Where two links of a welding robot's arm meet, ten M4 countersunk screws sit in a ring, their heads 0.25 mm below a cylindrical seat of 115 mm diameter and 12 mm width. Something must cover them against dust, splashes and fingers, and come off by hand for service. On one side the seat ends at a 117.4 mm shoulder; on the other it meets either a fixed rim of the same diameter or, at the turning joint, a loose 1 mm slide ring in a 1.2 mm gap, which has to be kept pressed against the next housing. The arm works at 0 to 50 °C, IP54, and takes three of these, 4,500 a year.

A cover that needs no fastener and comes off by hand should be elastic, so this is a plain rubber ring, stretched over the housing. As the ring is closed, it waits on the housing while the links are joined and is then pulled over the screws; for service it is rolled aside. EPDM stands the temperature and the splashes. Cut from extruded tube, it needs no mould.

The wall is 2 mm. The seat is only 1.2 mm deep, so the band stands a little proud of the shoulder and a finger finds its edge. The tube is extruded 4% smaller, so the band grips the seat and lies tight over the screw heads.

Its width, once fitted, is 12.8 mm on a 12 mm seat. The band is stretched by about 5% on the seat, which narrows it by half that share, 0.3 mm, so it is cut 13.1 mm wide. The extra 0.8 mm presses sideways: against the fixed rim it closes the seam, and at the turning joint it pushes the slide ring onto the next housing, so no separate spring is needed. The section has no lips or grooves and fits either way round.

The model, in build123d:

```python
"""Medium band. Here z = 0 is the seat's open end, toward the rim or slide ring; the shoulder lies at z = -12."""

from dataclasses import dataclass
from math import pi, radians, tan
from build123d import *

BEARING_W = 7
LEAD_IN = 0.5
RIM_SLOPE = 21  # the cap's seat rises toward the branch
RIM_OVER = 1.5  # its highest point over the branch
BAND_T = 1.5
BAND_WALL = 2  # drawn 0.5 into its seat; the tube is extruded 4% smaller and stretched on
BAND_OVER = 0.8  # a band is wider than its seat, so that it presses the slide ring on the next housing
RUN_GAP = 1.2  # between two housings
COLLAR_H = 3
COLLAR_IN = 2.5  # the output flange's collar, inside the housing's skin
PILOT_H = 2
SHIELD_LIP = 1.5
CLOCK_PIN_L = 8
CLOCK_SUNK = 0.3
BULKHEAD = 10.5
SLEEVE_WALL = 4.5
POST_DROP = 3  # board posts under the bulkhead's top
BOARD_STANDOFF = 15
BOARD_T = 1.6
WASHER_T = 0.8
STAR_T = 1.5
HUB_PILOT = 3
SHAFT_PROUD = 1
DISC_T = 0.6
LINE_PITCH = 25.4 / 180  # the optical sensor reads 180 lines an inch
SHIM_T = 0.5  # picked from 0.2 to 0.8 for the optical sensor's gap once the brake is set
RING_HUB = 5
TUBE_FLAT = 0.5
OPTICAL_SENSOR = (5, 6, 1.6)
COVER_T = 1.5


@dataclass(frozen=True)
class Size:
    """One size of joint. z runs along its axis from the output to the cap; the branch leaves along +x at z = 0."""

    name: str
    d: float  # housing
    out: float  # to the face of the next link
    port: float  # to the face of the branch
    top: float  # to the cap's crown
    band: float  # width of the rubber band
    blend: float  # between barrel and branch
    cap_lean: float  # the cap's tall side leans in
    cap_edge: float  # radius of the cap's edge
    post_r: float  # circle of the cap screws
    post_angles: tuple
    wall: float
    spigot: float
    ring: tuple  # radial screws: count, thread, length
    gear: int  # frame size of the strain wave gear
    gear_d: float
    gear_l: float
    race_l: float  # outer race with the flexspline's brim
    spline_d: float
    wave_w: float
    fixed: tuple  # screws of the outer race: count, thread, length, circle
    driven: tuple  # screws of the output flange, likewise
    shield_t: float
    stator: tuple  # outside, stack, inside, height of an end winding
    poles: tuple  # slots, magnets
    leads: tuple  # circle of the three motor leads, width of their window, its reach inside them
    rotor_bore: float
    journal: float
    nose: float  # shaft in the wave generator
    tail: float  # shaft in the brake, and its thread
    flats: float  # across the tail's flats, which key the friction washers
    bore: float
    seals: tuple  # outside of the motor seal and of the nose seal
    snap: tuple  # snap rings of the fixed bearing: thickness, width, depth of the groove
    tube: tuple  # cable tube: outside, bore, spigot
    tube_bearing: tuple  # bore, outside
    bush: tuple  # in the tube's mouth: bore, outside, length, flange, lead-in
    washer_d: float
    disc_spring: tuple  # thickness, free and fitted height
    star_arm: tuple  # the star wheel's arms: width at the tip, taper of each flank, radius at the root
    pin_r: float  # to the brake pin
    sink: tuple  # boss under the bridges: length, width
    grommets: tuple  # sizes for the wires through the cable tube and for those through the branch
    entry_angle: float  # where the second of them sits
    plugs: tuple  # middles of the board's sockets for those two sets of wires and for the motor
    fine_plugs: tuple  # those of them that take the finer wires beyond the elbow
    window: tuple  # the cover plate's opening for them: its two ends along y and its outer edge
    standoffs: tuple  # board to cover plate, cover plate to cap
    ribs: tuple

    r = property(lambda j: j.d / 2)
    seat_r = property(lambda j: j.r - BAND_T)
    collar_r = property(lambda j: j.r - COLLAR_IN)
    pitch_r = property(lambda j: round(j.gear * 1.27, 1))
    pilot_r = property(lambda j: round(j.pitch_r + 1.2))
    bearing_r = property(lambda j: j.journal / 2 + 6)
    bearing = property(lambda j: (j.journal, 2 * j.bearing_r))
    faced_r = property(lambda j: j.pin_r + 0.5)
    cover_r = property(lambda j: j.r - j.wall - 1.5)
    sleeve_r = property(lambda j: j.stator[0] / 2 + SLEEVE_WALL)
    lead_r = property(lambda j: (j.stator[0] + j.stator[2]) / 4 - 0.3)
    disc_r = property(lambda j: j.tail / 2 + 7)
    track_r = property(lambda j: j.disc_r - 2)
    lines = property(lambda j: 4 * round(2 * pi * j.track_r / LINE_PITCH / 4))
    flat_r = property(lambda j: j.tube_bearing[0] / 2 - TUBE_FLAT)
    notch_r = property(lambda j: j.seat_r - CLOCK_SUNK - CLOCK_PIN_L)
    magnet_r = property(lambda j: j.tube[0] / 2 + 7)
    board_r = property(lambda j: j.post_r + 4.5)
    board_flat = property(lambda j: j.board_r - 9)
    ring_z = property(lambda j: j.band / 2 - 0.3)
    end_z = property(lambda j: RUN_GAP - j.out)
    rim_z = property(lambda j: j.r + RIM_OVER - j.r * tan(radians(RIM_SLOPE)))
    face_z = property(lambda j: LEAD_IN - j.out - j.band)
    dish_z = property(lambda j: j.face_z + j.driven[1] + 0.5)
    gear_z = property(lambda j: COLLAR_H - j.out)
    brim_z = property(lambda j: j.gear_z + j.gear_l)
    wave_z = property(lambda j: j.gear_z + PILOT_H + 1)
    deck_z = property(lambda j: j.brim_z + j.shield_t)
    front_z = property(lambda j: j.deck_z - SHIELD_LIP - BEARING_W)
    snap_z = property(lambda j: j.front_z - j.snap[0])
    stack_z = property(lambda j: j.deck_z + 1 + j.stator[3])
    stack_top = property(lambda j: j.stack_z + j.stator[1])
    rear_z = property(lambda j: j.stack_top + j.stator[3] + 1.5)
    can_z = property(lambda j: j.rear_z + BULKHEAD)
    post_z = property(lambda j: j.can_z - POST_DROP)
    brake_z = property(lambda j: j.can_z + 0.7)
    spring_z = property(lambda j: j.brake_z + 2 * WASHER_T + STAR_T)
    hub_z = property(lambda j: j.spring_z + j.disc_spring[2])
    shim_z = property(lambda j: j.board_z - OPTICAL_SENSOR[2] - 1.5 - DISC_T - SHIM_T)
    hub_l = property(lambda j: j.shim_z + HUB_PILOT - j.hub_z)
    shaft_top = property(lambda j: j.shim_z + SHAFT_PROUD)
    board_z = property(lambda j: j.post_z + BOARD_STANDOFF)
    board_top = property(lambda j: j.board_z + BOARD_T)
    tube_top = property(lambda j: j.board_top + 3 + RING_HUB)
    cover_z = property(lambda j: j.board_top + j.standoffs[0])
    boss_z = property(lambda j: j.cover_z + COVER_T + j.standoffs[1])


MEDIUM = Size("Medium", d=118, out=65, port=74, top=71, band=12, blend=2.5, cap_lean=5, cap_edge=6, post_r=49, post_angles=(45, 135, 225, 315),
              wall=4, spigot=106, ring=(10, 4, 12), gear=25, gear_d=110, gear_l=35, race_l=20, spline_d=85, wave_w=13, fixed=(12, 4, 30, 102), driven=(12, 4, 16, 76), shield_t=3,
              stator=(85, 18, 63, 5), poles=(18, 20), leads=(2.5, 10, 4), rotor_bore=51, journal=30, nose=28, tail=27, flats=25.5, bore=20, seals=(45, 37), snap=(1.5, 2.3, 0.5),
              tube=(18, 13, 16), tube_bearing=(17, 23), bush=(12, 14, 9, 20, 0.8), washer_d=38, disc_spring=(1, 1.6, 1.25), star_arm=(3, 12, 6), pin_r=33.5, sink=(40, 8),
              grommets=("Small", "Large"), entry_angle=0, plugs=((17.5, 21), (30, 10), (35.5, -18.6)), fine_plugs=("tube",), window=(-27, 30.5, 36), standoffs=(15, 15),
              ribs=(45, 75, 105, 135, 165, 195, 225, 255, 285, 315))


def ring(bore, outside, height, z=0):
    with BuildPart() as body:
        with BuildSketch(Plane.XY.offset(z)):
            Circle(outside / 2)
            Circle(bore / 2, mode=Mode.SUBTRACT)
        extrude(amount=height)
    return body.part


j = MEDIUM

result = ring(j.d - 2 * BAND_WALL, j.d, j.band + BAND_OVER, -j.band)
```
